One of a robot's wrist motors drives a gear train through this pinion.

Distances from the motor's mounting face, along its shaft:
- Shaft Ø19, with a shoulder at 6 mm and its end at 35 mm; 6 mm key; M8 thread in the end.
- An M8 screw with a Ø23 × 4 washer holds the pinion on.
- Mating gear: 35 teeth, module 1.5, 20°, 51 mm from the shaft's axis, with teeth from 56 to 70 mm.
- Motor and pinion come out together through a Ø95 opening.
- Torque 1.6 N m rated, 4.6 N m peak, both ways; up to 4,600 rpm.
- Runs in oil; little backlash and low noise wanted.
- 200 a year.

Centre distance and mating gear settle the teeth: 2 × 51 / 1.5 − 35 = 33. They run at 12 m/s, so accuracy matters more than strength; the peak tooth force is only 4.6 / 0.0248 = 185 N.

The teeth start 21 mm beyond the shaft's end. A Ø36 hub, bored Ø19 from 6 to 38 mm, therefore takes the shaft, and the pinion reaches on past it to 70 mm. From its open end a Ø26 bore goes in to 38 mm, where the washer bears. The shaft ends 3 mm short of that face, so the screw pulls the hub firmly against the shoulder. Under the teeth there is still a wall of nearly 10 mm.

I use 42CrMo4 bar that is already hardened and tempered. The bore is ground first, and the teeth are finish-hobbed on it, so they run true and no later heat treatment can distort them. At Ø52.5 the pinion passes the motor's opening easily.

The part in CadQuery (millimetres):

```python
"""Roll pinion. The motor's mounting face lies on z = 0, and its shaft points to -z."""

import math
import cadquery as cq

EDGE = 0.5
SMALL_SHAFT = (19, 35)
PINION_FLOOR, PINION_BACK = -38, -6

module, teeth, backlash = 1.5, 33, 0.08
z0, z1 = -70, -56
tip_r = module * (teeth + 2) / 2
hub_r = 36 / 2
bore_r = SMALL_SHAFT[0] / 2
relief_r = 26 / 2
key_width, key_reach = 6, 12.3


def polar(r, angle):
    return r * math.cos(math.radians(angle)), r * math.sin(math.radians(angle))


def toothed(body):
    """Cuts the gaps of 20 degree involute teeth; a tooth's middle lies on +x."""
    pitch, angle = module * teeth / 2, math.radians(20)
    base, root, tip = pitch * math.cos(angle), pitch - 1.25 * module, pitch + 1.1 * module

    def gap(r):
        a = math.acos(min(base / r, 1))
        return math.degrees((math.pi * module + 2 * backlash) / (4 * pitch) - (math.tan(angle) - angle) + math.tan(a) - a)

    left, right = ([polar(r, side * gap(r)) for r in (root, pitch, tip)] for side in (1, -1))
    one = (
        cq.Workplane("XY", origin=(0, 0, z0))
        .moveTo(*left[0])
        .threePointArc(left[1], left[2])
        .lineTo(*right[2])
        .threePointArc(right[1], right[0])
        .close()
        .extrude(z1 - z0)
        .val()
    )
    gaps = [one.rotate((0, 0, 0), (0, 0, 1), (k + 0.5) * 360 / teeth) for k in range(teeth)]
    return body.cut(cq.Workplane("XY").newObject(gaps))


# The half section (r, z), with its outer corners chamfered
piece = (
    cq.Workplane("XZ")
    .polyline([
        (tip_r - EDGE, z0), (tip_r, z0 + EDGE),
        (tip_r, z1 - EDGE), (tip_r - EDGE, z1),
        (hub_r, z1),
        (hub_r, PINION_BACK - EDGE), (hub_r - EDGE, PINION_BACK),
        (bore_r + EDGE, PINION_BACK), (bore_r, PINION_BACK - EDGE),
        (bore_r, PINION_FLOOR + EDGE), (bore_r + EDGE, PINION_FLOOR),
        (relief_r, PINION_FLOOR),
        (relief_r, z0 + EDGE), (relief_r + EDGE, z0),
    ])
    .close()
    .revolve(360, (0, 0, 0), (0, 1, 0))
)

piece = toothed(piece)

keyway = cq.Workplane("XY", origin=(0, 0, PINION_FLOOR)).box(
    key_reach, key_width, PINION_BACK - PINION_FLOOR, centered=(False, True, False)
)

result = piece.cut(keyway)
```
